- Holds one bearing of a belt pulley. Two of them stand astride each pulley, at both ends of an axis.
- Datum: pulley axis and middle plane of the belt.
- Bearing 6001 (12 x 28 x 8 mm), its inner side 15 mm from the belt's middle plane.
- A trough's floor lies 32 mm below the axis, and its side wall 28 mm from the belt's middle plane.
- An end plate stands 32 mm from the axis at the drive end and 36 mm at the other, where the pulley must be pulled toward it to tension the belt. Its M5 screws are 20 mm above and below the axis, 21.35 mm from the belt's middle plane.
- At the drive end, a 22 mm spigot enters from outside and has to be centred on the bearing.
- Load: about 500 N toward the belt.
- 80 a year.

One shape should serve all four places, so the drive and tension ends differ only in how the screws are used. It is a 6061 block, 54 x 64 mm, milled from 12.7 mm plate. That thickness fills the space between bearing and wall to 0.3 mm.

The bearing seat is 8 mm deep and 0.015 mm under size for a light press, with a lead-in. Behind it a 22 mm bore leaves a 4.7 mm shoulder. The same bore centres the spigot, and because it is cut in one clamping with the seat, the two run true.

The lower edge stands on the trough's floor and sets the axis height, so the screws only pull. Two M5 threads, 17 mm deep, go into the edge that faces the end plate. At the drive end they draw the cheek tight. At the other end they draw it across the 4 mm gap and tension the belt. Each carries about 250 N.

The model, in CadQuery:

```python
"""Pulley cheek.

The origin is on the pulley axis, in the face away from the belt, 27.7 mm from the belt's middle plane.
z points toward the belt, y is vertical and -x points to the end plate.
"""

import math
import cadquery as cq

T13 = 12.7
T25 = 25.4
LEAD_IN = 0.5
SEAT_PRESS = 0.015
PITCH = {3: 0.5, 4: 0.7, 5: 0.8, 6: 1, 8: 1.25, 10: 1.5, 12: 1.75, 16: 2}
CORE = {3: 2.5, 4: 3.3, 5: 4.2, 6: 5, 8: 6.8, 10: 8.5, 12: 10.2, 16: 14}
BLOCK20_H = 30
MODULE_FLOOR = 10
BELT_T = 1.7
BELT_PITCH = 5
BELT_PLD = 0.57
X_TEETH = 28
PULLEY_CHEEK_REACH = 32
X_PULLEY_R = X_TEETH * BELT_PITCH / 2 / math.pi - BELT_PLD
WING_Z = MODULE_FLOOR + BLOCK20_H + T25
PULLEY_Z = WING_Z - BELT_T - X_PULLEY_R
PULLEY_CHEEK_HOLES = [(-20, 0), (20, 0)]
CHEEK_BORE = 22


def tap(body, places, m, depth):
    """Blind tapped holes, drilled three pitches deeper."""
    end = body.faces("<X").workplane(origin=(0, 0, T13 / 2))
    return (
        end.pushPoints(places)
        .hole(m, depth)
        .faces("<X")
        .workplane(origin=(0, 0, T13 / 2))
        .pushPoints(places)
        .hole(CORE[m], depth + 3 * PITCH[m])
    )


def seat(body, d, depth):
    """A bore with a lead-in."""
    return (
        body.faces(">Z")
        .workplane(origin=(0, 0, 0))
        .hole(d, depth)
        .faces(">Z")
        .edges(cq.selectors.RadiusNthSelector(-1))
        .chamfer(LEAD_IN)
    )


cheek = (
    cq.Workplane("XY")
    .center((22 - PULLEY_CHEEK_REACH) / 2, 0)
    .rect(22 + PULLEY_CHEEK_REACH, 2 * (PULLEY_Z - MODULE_FLOOR))
    .extrude(T13)
    .edges("|Z")
    .fillet(2)
)
cheek = seat(cheek, 28 - SEAT_PRESS, 8)  # 6001 bearing
cheek = cheek.faces(">Z").workplane(origin=(0, 0, 0)).hole(CHEEK_BORE)
cheek = tap(cheek, PULLEY_CHEEK_HOLES, 5, 17)

result = cheek
```
